A toy robot carries three AA cells in its back. This part closes their bay. Datum: centre of the bay's mouth, in the plane of its rim; x to the robot's left, y up, z inward.

- The recess for the door is 56.2 mm wide at its narrowest and 1.5 mm deep. Its top wall stands at y = 22.4; a ledge below the cells runs from y = −22.4 to −23.8.
- The top wall, about 1.5 mm thick, has two slots at x = ±14, each 6.4 mm wide and reaching from the rim plane 1.2 mm inward.
- A 6 mm boss at (18.5, −26.5), level with the rim, takes a screw with a 2.3 mm thread. Under its head the shank is waisted to 1.7 mm for 7 mm.
- The cells end 0.7 mm inside the rim plane.
- Children must not open it without a tool, and the screw must stay with it when undone (IEC 62115).
- Indoor use; 100,000 a year.

One screw has to be enough, so the other edge hooks in. Two tabs, 6 mm wide and 1 mm thick, reach 1.5 mm past the top edge into the slots. The door tilts in, and the screw holds the bottom.

The plate is 56.0 by 45.9 mm, which leaves 0.1 mm a side at the narrowest, and 1.5 mm thick, so it fills the recess flush. A rounded ear, 6 mm wide, carries it down over the boss.

The screw hole is 1.9 mm: wider than the 1.7 mm waist, smaller than the 2.3 mm thread. Once driven through, the screw can't fall out.

Three ridges, 0.4 mm high, give the thumb a grip. It is injection moulded in ABS. The tabs lie on the inner face and the ridges on the outer one, so a plain two-part mould forms it without slides.

The model, in FreeCAD:

```python
"""Battery door. The axes run as in the brief; its datum lies at (0, 158.5, -26.6) here."""

import FreeCAD as App
import Part
from FreeCAD import Vector
from math import radians, tan

WALL = 1.5
BOSS_D = 5
CELL_PITCH = 14.8
BAY_Y = 158.5
BAY_L = 56.2
BAY_RIM = -26.6
DOOR_T = 1.5
DOOR_SCREW, DOOR_TABS, TAB_W, TAB_T = (18.5, 132), (-14, 14), 6, 1
DOOR_HOLE_D = 1.9
BAY_H = 3 * CELL_PITCH


def rounded_box(x0, x1, y0, y1, z0, z1, r):
    """A box with its four upright edges rounded."""
    block = Part.makeBox(x1 - x0, y1 - y0, z1 - z0, Vector(x0, y0, z0))
    return block.makeFillet(r, [e for e in block.Edges if e.BoundBox.ZLength > (z1 - z0) / 2])


def outline(x0, x1, y0, y1, z, grow=0):
    """A closed rectangular wire at height z, moved outward by grow."""
    x0, x1, y0, y1 = x0 - grow, x1 + grow, y0 - grow, y1 + grow
    return Part.makePolygon([Vector(x0, y0, z), Vector(x1, y0, z), Vector(x1, y1, z), Vector(x0, y1, z), Vector(x0, y0, z)])


def pad(x0, x1, y0, y1, z0, z1, draft):
    """A prism that has the given outline at z0 and widens by draft toward z1."""
    grow = abs(z1 - z0) * tan(radians(draft))
    return Part.makeLoft([outline(x0, x1, y0, y1, z0), outline(x0, x1, y0, y1, z1, grow)], True, True)


top, bottom, half = BAY_Y + BAY_H / 2, BAY_Y - BAY_H / 2 - WALL, BAY_L / 2 - 0.1
under = BAY_RIM - DOOR_T
plate = rounded_box(-half, half, bottom, top, under, BAY_RIM, 0.6)

# screw lug
x, y = DOOR_SCREW
r = (BOSS_D + 1) / 2
a, b = Vector(x - r, y, under), Vector(x + r, y, under)
c, d = Vector(x + r, y + 4, under), Vector(x - r, y + 4, under)
lug_wire = Part.Wire([
    Part.Arc(a, Vector(x, y - r, under), b).toShape(),
    Part.LineSegment(b, c).toShape(),
    Part.LineSegment(c, d).toShape(),
    Part.LineSegment(d, a).toShape(),
])
lug = Part.Face(lug_wire).extrude(Vector(0, 0, DOOR_T))
hole = Part.makeCylinder(DOOR_HOLE_D / 2, DOOR_T + 2, Vector(x, y, under - 1))
door = plate.fuse(lug).removeSplitter().cut(hole)

tabs = [
    rounded_box(x - TAB_W / 2, x + TAB_W / 2, top - 2.1, top + 1.5, BAY_RIM, BAY_RIM + TAB_T, 0.6)
    for x in DOOR_TABS
]
grip = [pad(-6, 6, y, y + 0.6, under - 0.4, under, 30) for y in (bottom + 4, bottom + 6.5, bottom + 9)]  # thumb grip

result = door.multiFuse(tabs + grip).removeSplitter()
Part.show(result)
```
